All the gas parts of a fireplace, about 6 kg with the logs, hang on one removable plate that closes an opening in the firebox floor. Flames burn above it; room air is below, and nothing may leak.

Datum: centre of the opening, which is 444 x 250 mm. Its gasket is 23 mm wide and 2 mm thick when squeezed.

- M5 nuts in the floor: x ±77.8 and ±233.5 at y ±136.5; x ±233.5 at y 24.
- M5 fixings on top: grate x ±130, y -115 and 114; burner (-90, 49.5) and (90, -50.5); pilot (±42, 50).
- M5 fixings below, for the valve: x -68 and 8, y -25 and 23.
- Gas elbow at (198, 24): M16 neck with a flat 7 mm from its axis, on the +x side. It must not turn when its nut is tightened.
- A 6 mm tube and four leads pass at (0, 50), with a 10 mm wide connector on one of them.

3,000 a year.

The plate must seal and carry, and lift out in one go. I make it from 1.2 mm DC01, laser cut, folded and painted. It measures 490 x 296 mm, so it covers the 23 mm gasket all round the opening.

The screws are up to 160 mm apart, and flat 1.2 mm sheet would bow between them and relax the gasket. A 10 mm rim turned up on all four sides stiffens exactly that edge and leaves the underside flat. The rim stops 3 mm short of each corner.

Ten 5.8 mm holes take the fixing screws. Twelve 7 mm holes locate blind weld nuts, eight facing down and four facing up. Closed nuts keep the firebox sealed where tapped holes would leak.

The elbow's hole is 16.3 mm with a flat at 7.15 mm, so the plate itself holds the elbow against turning. A 30 x 12 mm slot passes the pilot's tube and leads with their connectors on; a pad seals it afterwards.

The part in FreeCAD (millimetres):

```python
"""Burner plate, drawn where it sits in the fireplace: the centre of the opening is at x 0, y 198, and the plate's underside at z 207.2."""

from math import sqrt

import FreeCAD as App
import Part
from FreeCAD import Vector

SIDES = (1, -1)
BOX_T = 1.2
M5_CLEAR = 5.8
M5_NUT = 7
HEIGHT = 880
MID = HEIGHT / 2
BOX_UP = 236
FLOOR_Z = MID - BOX_UP + BOX_T
PLATE, PLATE_Y, PLATE_LAP, PLATE_RIM = (490, 296), 198, 23, 10
GASKET_T = 2
UNDER = FLOOR_Z + GASKET_T
DECK = UNDER + BOX_T
TUBE_D = 25
TUBE_R = 50
FRONT_RUN = 122
REAR_RUN = FRONT_RUN + 2 * TUBE_R
SCREW_X, SCREW_Y = ((size - PLATE_LAP) / 2 for size in PLATE)
PLATE_SCREWS = [(SCREW_X * k / 3, PLATE_Y + s * SCREW_Y) for k in (-3, -1, 1, 3) for s in SIDES] + [(s * SCREW_X, REAR_RUN) for s in SIDES]
JET = Vector(198, REAR_RUN, DECK)
BURNER_TABS, BURNER_TAB_HOLE = [(-90, REAR_RUN + TUBE_D / 2), (90, FRONT_RUN + TUBE_D / 2)], 13
BULKHEAD_D = 16
BULKHEAD_FLAT = 7
RUNNER_X = 130
RUNNER_FEET = (83, 312)
PILOT = Vector(0, 248, DECK + 68)
LEAD_SLOT = (30, 12)
PILOT_FEET = [(s * 42, PILOT.y) for s in SIDES]
VALVE = Vector(-30, 132, 85)
VALVE_BOX = (100, 56, 56)
VALVE_BACK = VALVE.y + VALVE_BOX[1] / 2
VALVE_FEET = [(VALVE.x + s * 38, VALVE_BACK + y) for s in SIDES for y in (13, 61)]
RUNNER_SCREWS = [(s * RUNNER_X, y) for s in SIDES for y in RUNNER_FEET]
BURNER_SCREWS = [(x, y + BURNER_TAB_HOLE) for x, y in BURNER_TABS]
DECK_SCREWS = RUNNER_SCREWS + BURNER_SCREWS + PILOT_FEET


def flange(out, t, edge, length, height):
    """A bent-up lip, its outer face at edge in the direction out, centred along its length."""
    back = 2 * t  # outer bend radius
    root = edge - back
    up = Vector(0, 0, 1)
    along = out.cross(up)
    start = Vector(0, PLATE_Y, UNDER) - along * (length / 2)

    def at(u, z):
        return start + out * u + up * z

    profile = Part.Wire([
        Part.Arc(at(root, 0), at(root + back / sqrt(2), back - back / sqrt(2)), at(edge, back)).toShape(),
        Part.makeLine(at(edge, back), at(edge, height)),
        Part.makeLine(at(edge, height), at(edge - t, height)),
        Part.makeLine(at(edge - t, height), at(edge - t, back)),
        Part.Arc(at(edge - t, back), at(root + t / sqrt(2), back - t / sqrt(2)), at(root, t)).toShape(),
        Part.makeLine(at(root, t), at(root, 0)),
    ])
    return Part.Face(profile).extrude(along * length)


def pan(t, size, lips, gap):
    """A wall with a lip on every edge."""
    x, y = size
    body = Part.makeBox(x - 4 * t, y - 4 * t, t, Vector(2 * t - x / 2, PLATE_Y + 2 * t - y / 2, UNDER))
    flanges = []
    for s in SIDES:
        flanges.append(flange(Vector(s, 0, 0), t, x / 2, y - 2 * gap, lips))
        flanges.append(flange(Vector(0, s, 0), t, y / 2, x - 2 * gap, lips))
    return body.multiFuse(flanges)


def holes(d, places):
    return [Part.makeCylinder(d / 2, BOX_T, Vector(x, y, UNDER)) for x, y in places]


def bulkhead(play=0):
    r, flat = BULKHEAD_D / 2 + play, BULKHEAD_FLAT + play
    half = sqrt(r**2 - flat**2)
    a, b = JET + Vector(flat, -half, 0), JET + Vector(flat, half, 0)
    outline = Part.Wire([Part.Arc(a, JET + Vector(-r, 0, 0), b).toShape(), Part.makeLine(b, a)])
    return Part.Face(outline).extrude(Vector(0, 0, -BOX_T))


def lead_slot():
    length, width = LEAD_SLOT
    r = width / 2
    run = length / 2 - r
    outline = Part.Wire([
        Part.Arc(Vector(run, -r, 0), Vector(run + r, 0, 0), Vector(run, r, 0)).toShape(),
        Part.makeLine(Vector(run, r, 0), Vector(-run, r, 0)),
        Part.Arc(Vector(-run, r, 0), Vector(-run - r, 0, 0), Vector(-run, -r, 0)).toShape(),
        Part.makeLine(Vector(-run, -r, 0), Vector(run, -r, 0)),
    ])
    slot = Part.Face(outline).extrude(Vector(0, 0, 10))
    return slot.translated(Vector(PILOT.x, PILOT.y, DECK - 5))


plate = pan(BOX_T, PLATE, PLATE_RIM, 3)  # the rim stiffens the seal between the screws
result = plate.cut(
    holes(M5_CLEAR, PLATE_SCREWS)
    + holes(M5_NUT, DECK_SCREWS + VALVE_FEET)
    + [bulkhead(0.15), lead_slot()]
)
Part.show(result)
```
